- Retains 20 mm hinge pins, and also a plastic guide bush on the 20 mm tip of a ball screw. One part for both jobs.
- Datum: the end face it seats on, which has an M6 thread in its centre.
- On hinges, the pin ends 0.1 mm proud of an ear whose bore is 21 mm wide at the mouth. The cap must overlap the ear all round.
- On the screw, the bush has 3 mm air holes centred 17 mm from the axis. They must stay open. The tip turns inside a 42 mm bore.
- Load: the M6 screw's clamping force; hinge side loads go elsewhere.
- Nothing should stand out to catch cables or clothing.
- Indoors, some splashes.
- 960 a year.

The two jobs bracket the diameter. It must be well over the 21 mm bore mouth and under 31 mm, where the bush's air holes begin. I choose 28 mm: 3.5 mm of overlap on the ear, and 1.5 mm short of the holes.

It is a plain disc 6 mm thick, turned from bar in free-cutting steel, which suits nearly a thousand a year with no strength to prove. Zinc plating keeps off rust.

The 6.6 mm hole is countersunk to 13.44 mm for a flat-headed M6 screw, so nothing stands out. The countersink is 3.4 mm deep and leaves 2.6 mm of full metal under it. The outer edges have 1 mm chamfers on both faces.

The model, in build123d:

```python
"""Pin cap."""

import math
from collections import namedtuple
from build123d import *

tan = lambda degrees: math.tan(math.radians(degrees))
PZ = (0, 0, 1)
PITCH = {3: 0.5, 4: 0.7, 5: 0.8, 6: 1, 8: 1.25, 10: 1.5, 12: 1.75, 16: 2}  # ISO 261, coarse
CLEAR = {3: 3.4, 4: 4.5, 5: 5.5, 6: 6.6, 8: 9, 10: 11, 12: 13, 16: 17.5}  # ISO 273
LEAD_IN = 0.5
RELIEF_R = 1
DRILL_POINT = 140
Holes = namedtuple("Holes", "kind d depth way at blind head sunk cone pitch", defaults=(False, 0, 0, 0, 0))
Turned = namedtuple("Turned", "outside inside grooves recesses reliefs threads", defaults=((),) * 5)
CAP_D, CAP_T = 28, 6
PIN_CAP = Turned([(CAP_D, 0, CAP_T, 1)])
PIN_CAP_HOLES = [Holes("drill", CLEAR[6], CAP_T, PZ, [(0, 0, CAP_T)], cone=13.44)]  # ISO 10642


def facing(point, way, x=None):
    return Location(Plane(point, x_dir=x, z_dir=way))


def steps_outline(steps, inside=False):
    """(radius, z) along the steps of a turned face, each outside corner chamfered."""
    out, way = [], -1 if inside else 1
    for k, (d, z0, z1, edge) in enumerate(steps):
        for near, z, into in ((k - 1, z0, 1), (k + 1, z1, -1)):
            rise = way * (d - steps[near][0]) / 2 if 0 <= near < len(steps) else edge
            c = max(min(edge, rise), 0)
            out += [(d / 2 - way * c, z), (d / 2, z + into * c)][::into]
    return out


def revolved(outline, mode=Mode.ADD):
    corners = [p for k, p in enumerate(outline) if math.dist(p, outline[k - 1]) > 1e-6]
    with BuildSketch(Plane.XZ) as half:
        Polygon(*corners, align=None)
    return revolve(half.sketch, Axis.Z, mode=mode)


def band(bore, d, z0, z1, mode=Mode.ADD):
    return revolved([(bore / 2, z0), (d / 2, z0), (d / 2, z1), (bore / 2, z1)], mode)


def turned(sizes):
    ends = [(0, sizes.outside[0][1]), (0, sizes.outside[-1][2])]
    revolved(steps_outline(sizes.outside) + (steps_outline(sizes.inside, True) or ends)[::-1])
    for d, z0, z1 in sizes.grooves:
        band(d, 200, z0, z1, Mode.SUBTRACT)
    for d, z0, z1 in sizes.reliefs:
        revolve(Plane.XZ * rounded([(d / 2, z0, RELIEF_R), (100, z0), (100, z1), (d / 2, z1, RELIEF_R)]), Axis.Z, mode=Mode.SUBTRACT)
    for d, z0, z1 in sizes.recesses:
        band(0, d, z0, z1, Mode.SUBTRACT)


def core_drill(holes):
    """A tapped hole's drill, and how deep its full diameter goes when the hole is blind."""
    pitch = holes.pitch or PITCH[holes.d]
    return round(holes.d - pitch + 0.01, 1), holes.depth + 3 * pitch


def drilled(*sets):
    for holes in sets:
        r, deep = holes.d / 2, holes.depth
        if holes.head:
            outline = [(holes.head / 2, 0), (holes.head / 2, -holes.sunk), (r, -holes.sunk)]
        elif holes.cone:
            outline = [(holes.cone / 2, 0), (r, r - holes.cone / 2)]
        elif holes.kind in ("ream", "bore"):
            outline = [(r + LEAD_IN, 0), (r, -LEAD_IN)]
        else:
            outline = [(r, 0)]
        if holes.blind and holes.kind != "tap":
            outline += [(r, -deep), (0, -deep - r / tan(DRILL_POINT / 2))]
        elif holes.blind:
            core, drill_deep = core_drill(holes)
            outline += [(r, -deep), (core / 2, -deep), (core / 2, -drill_deep), (0, -drill_deep - core / 2 / tan(DRILL_POINT / 2))]
        else:
            outline += [(r, -deep), (0, -deep)]
        with BuildPart(mode=Mode.PRIVATE) as tool:
            revolved([(0, 0), *outline])
        with Locations(*[facing(p, holes.way) for p in holes.at]):
            add(tool.part, mode=Mode.SUBTRACT)


def rounded(corners):
    """A face from corners (x, y) or (x, y, radius)."""
    with BuildSketch(mode=Mode.PRIVATE) as outline:
        Polygon(*[c[:2] for c in corners], align=None)
        for x, y, r in (c for c in corners if len(c) > 2 and c[2]):
            fillet(outline.vertices().sort_by_distance((x, y, 0))[0], r)
    face = outline.face()
    return face if face.normal_at().Z > 0 else -face


sizes = PIN_CAP
holes = PIN_CAP_HOLES

with BuildPart() as part:
    turned(sizes)
    drilled(*holes)

result = part.part
```
